This hand lever pulls a drone's folding arm into its seat and locks it; 120,000 are needed a year, for wet outdoor use. From the axis of its 8 mm shaft, which lies between lugs 36.4 mm apart, the rounded head of a setting bolt on the arm faces away at 31 mm, along a line 4° toward the arm from parallel; a 6 mm cross pin in the lever must ride over that head and rest 5° past the line, toward the arm. The arm is a 50 mm tube whose axis runs 44 mm from the shaft, a stop and catch 95 to 113 mm along it take a tail 18 mm wide whose edge lies 32 mm and back 40.5 mm from the tube's axis, the pull peaks at 1.6 kN once the bolt is screwed out by another 0.25 mm, and the lever swings open by 95°. The seat's round outside lies 35.5 mm from the tube's axis and ends 10 mm past the shaft, toward the tail.

The pin's near side must touch the bolt at 31 mm, so its centre sits 34 mm from the shaft. The tail ends 123 mm from the shaft, which gives the hand a lever arm of more than three and a half times that.

I die-cast it in A380 as a channel, open toward the tube, with 3.2 mm walls. Each side wall takes half the pull: 800 N on 6 × 3.2 mm is 42 MPa under the pin. The open side also lets bolt head and pin meet inside the lever, and the die needs no core across it. The two cross holes are drilled and reamed afterwards: 8 mm for the shaft, and 0.03 mm under size for the pin, which is pressed in.

The lever is 35.2 mm wide between the lugs, with 0.6 mm free on each side, and narrows to 18 mm at the tail. Round the shaft the walls are cut to an eye of 8 mm radius, so that they clear the seat as the lever swings.

The model, in CadQuery:

```python
"""Latch lever, shut: x runs along the tube's axis toward the lever's tail, y from that axis toward the shaft, which lies along z at x 55, y 44."""

from math import cos, radians, sin
import cadquery as cq

SEAT_DRAFT = 0.6  # on faces that screws or other pieces bear on
SHUT_OFF = 3  # on edges along which a mould's halves shut on each other


def polar(radius, angle):
    return radius * cos(radians(angle)), radius * sin(radians(angle))


def outline(points, radius):
    return cq.Sketch().polygon([*points, points[0]]).vertices().fillet(radius)


LATCH = (55, 44)
LATCH_REACH, LATCH_PIN_D, LATCH_SHAFT_D = 34, 6, 8
LEVER_HALF, LEVER_TAIL, LEVER_END, LEVER_WALL = 17.6, 9, 178, 3.2
CAM_ANGLE = -4
OVER_CENTRE = 5
PIN_X, PIN_Y = polar(LATCH_REACH, CAM_ANGLE - OVER_CENTRE)
LEVER_PIN = (LATCH[0] + PIN_X, LATCH[1] + PIN_Y)
LEVER_EDGE, LEVER_BACK = 32, 53.5


def lever_body(inset, low):
    half, tail, back, start = LEVER_HALF - inset, LEVER_TAIL - inset, LEVER_BACK - inset, LATCH[0] - 8 - 3 * inset
    plan = [(half, start), (half, 100), (tail, 138), (tail, LEVER_END - inset)]
    plan += [(-z, x) for z, x in plan[::-1]]
    side = [(20, 0), (200, 0), (200, back - 13), (140, back - 13), (98, back), (20, back)]
    profile = cq.Workplane("XY").placeSketch(outline(side, 12)).extrude(30, both=True)
    return (
        cq.Workplane("ZX", origin=(0, low, 0))
        .placeSketch(outline(plan, 2))
        .extrude(60 - low, taper=SEAT_DRAFT)
        .intersect(profile)
    )


def make_latch_lever():
    lever = lever_body(0, LEVER_EDGE).cut(lever_body(LEVER_WALL, LEVER_EDGE - 1))

    front = cq.Plane(origin=(LATCH[0] - 7.85, LATCH[1], 0), xDir=(0, 0, 1), normal=(*polar(1, -SHUT_OFF), 0))
    lever = lever.cut(cq.Workplane(front).rect(100, 100).extrude(-50))

    # the eye is rounded so that it clears the seat
    eye = cq.Workplane("XY").center(*LATCH).circle(16.2 / 2).extrude(30, both=True)
    clearance = (
        cq.Workplane("XY")
        .polyline([(30, 20), (72, 20), (72, LEVER_EDGE), (66, LATCH[1] - 8), (LATCH[0], LATCH[1] - 8), LATCH, (30, LATCH[1])])
        .close()
        .extrude(30, both=True)
        .cut(eye)
    )
    lever = lever.cut(clearance)

    for at, d in [(LATCH, LATCH_SHAFT_D), (LEVER_PIN, LATCH_PIN_D - 0.03)]:
        lever = lever.cut(cq.Workplane("XY").center(*at).circle(d / 2).extrude(LEVER_HALF + 1, both=True))
    return lever


result = make_latch_lever()
```
